A circuit board that reads a robot's angle sensors sits in a metal box on the arm's column. We need the floor between column and box, 60 a year.

All places are from the middle. The column has an opening of 124 x 104 mm in a flat land of 172 x 140 mm, with M6 threads at ±78, ±50 mm. The box and its gasket go on top, over the same screws. The board is 120 x 100 mm and stands on five spacers with M3 studs, 6 mm long, at ±55, ±45 and in the middle.

Seven screened cables come up through the opening, each in a metal M12 gland under its plug: at -34, 0 and 34 mm in two rows at ±34, and one at -48, 0. The glands must earth the screens. Slurry splashes the box outside.

The screens are earthed through the glands, so the floor has to conduct where each gland sits. Paint would break that contact, and bare mild steel would rust. Stainless steel 304 can stay bare, which settles the material.

The floor is a flat plate of 172 x 140 mm with 10 mm corners, the size of the land, so the gasket has a full rim to press on. It is laser-cut with seven holes of 12.3 mm for the glands and four of 6.6 mm for the box's screws.

At 3 mm thick, the sheet gives the M3 studs six turns of thread. The spacers therefore screw straight into it, and no loose nuts hang over the column's opening, where one could drop in. Glands, spacers and board are all fitted on the bench, and the floor goes on as one unit.

The part in build123d (millimetres):

```python
"""Resolver floor."""

from dataclasses import dataclass, replace
from build123d import *

HERE, FLIP, CUT = Location(), Rot(180, 0, 0), Mode.SUBTRACT
PITCH = {3: 0.5, 4: 0.7, 5: 0.8, 6: 1, 8: 1.25, 10: 1.5, 12: 1.75, 16: 2, 18: 1.5, 20: 2.5, 24: 3, 27: 2, 64: 2}
CLEARANCE = {3: 3.4, 4: 4.5, 5: 5.5, 6: 6.6, 8: 9, 10: 11, 12: 13.5, 16: 17.5, 20: 22, 24: 26}
COUNTERBORE = {5: 10, 6: 11, 8: 15, 10: 18, 12: 20, 16: 26}
WASHERS = {6: (6.4, 12, 1.6), 12: (13, 19.5, 2), 16: (17, 35, 5)}  # ISO 7089, a DIN 25201 wedge-lock pair, and DIN 6340 hardened


def mirrored(*spots):
    """Each spot, in all four quarters."""
    return tuple(dict.fromkeys((i * x + 0, j * y + 0) for x, y in spots for i in (1, -1) for j in (1, -1)))


@dataclass(frozen=True)
class Bolts:
    """Like screws on one joint face; z of 'at' points to the heads, which bear 'grip' above it, in counterbores 'sunk' deep; 'fine' is a pitch that isn't the usual one."""
    at: Location
    spots: tuple
    d: int
    length: float
    grip: float = 0
    head: str = "Cap screw"
    sunk: float = 0
    washer: bool = False
    fine: float = 0

    def on(self, frame):
        return replace(self, at=frame * self.at)

    def within(self, frame):
        return self.on(frame.inverse())

    def places(self, height=0.0):
        return [self.at * Pos(x, y, height) for x, y in self.spots]

    @property
    def counterbore(self):
        return WASHERS[self.d][1] + 0.5 if self.washer else COUNTERBORE[self.d]

    @property
    def pitch(self):
        return self.fine or PITCH[self.d]

    @property
    def tap_depth(self):
        return self.length - self.grip + 2 * self.pitch

    @property
    def drill_depth(self):
        return self.tap_depth + 2 * self.pitch


BOX_GAP = WASHERS[6][2]
RDC_FLANGE = (172, 140, 8)
RDC_FLOOR = 3
RDC_SPOT = 2  # the screws' seats are spot-faced
RDC_BOLTS = Bolts(HERE, mirrored((78, 50)), 6, 25, RDC_FLOOR + BOX_GAP + RDC_FLANGE[2] - RDC_SPOT)
BOARD_HOLES = mirrored((55, 45)) + ((0, 0),)
BOARD_POST = (3, 5.5, 50, 6)
BOARD_SOCKETS = {1: (0, -34), 2: (34, -34), 3: (-34, -34), 4: (-34, 34), 5: (0, 34), 6: (34, 34), 7: (-48, 0)}  # each over its cable gland
SIGNAL_GLAND = 12


def disc(d, z0, z1, at=HERE, mode=Mode.ADD, spots=((0, 0),)):
    with Locations(*[at * Pos(x, y, (z0 + z1) / 2) for x, y in spots]):
        Cylinder(d / 2, abs(z1 - z0), mode=mode)


def slab(sketch, z0, z1, at=HERE, mode=Mode.ADD):
    extrude(at * Pos(0, 0, z0) * sketch, z1 - z0, dir=Plane(at).z_dir, mode=mode)


def polygon(points):
    turn = sum(a[0] * b[1] - a[1] * b[0] for a, b in zip(points, [*points[1:], points[0]]))
    return Face(Wire.make_polygon(points if turn > 0 else points[::-1]))


def outline(points, radius=0.0):
    with BuildSketch(mode=Mode.PRIVATE) as plan:
        add(polygon(points))
        if radius:
            fillet(plan.vertices(), radius)
    return plan.sketch


def oblong(wide, high, radius, x=0.0, y=0.0):
    return outline([(x + i * wide / 2, y + j * high / 2) for i, j in ((-1, -1), (1, -1), (1, 1), (-1, 1))], radius)


def revolved(profile):
    return Solid.revolve(Plane.XZ * polygon(profile), 360, Axis.Z)


def to_axis(profile):
    return [(0, profile[0][1]), *profile, (0, profile[-1][1])]


def cleared(bolts):
    radius = CLEARANCE[bolts.d] / 2
    sink = [(bolts.counterbore / 2, bolts.grip + z) for z in (0, bolts.sunk)] if bolts.sunk else []
    hole = revolved(to_axis([(radius, 0), (radius, bolts.grip), *sink]))
    add([at * hole for at in bolts.places()], mode=CUT)


with BuildPart() as floor:
    slab(oblong(*RDC_FLANGE[:2], 10), 0, RDC_FLOOR)
    cleared(RDC_BOLTS)
    disc(SIGNAL_GLAND + 0.3, -RDC_FLOOR, 0, FLIP, CUT, BOARD_SOCKETS.values())
    disc(BOARD_POST[0], 0, RDC_FLOOR, mode=CUT, spots=BOARD_HOLES)

result = floor.part
```
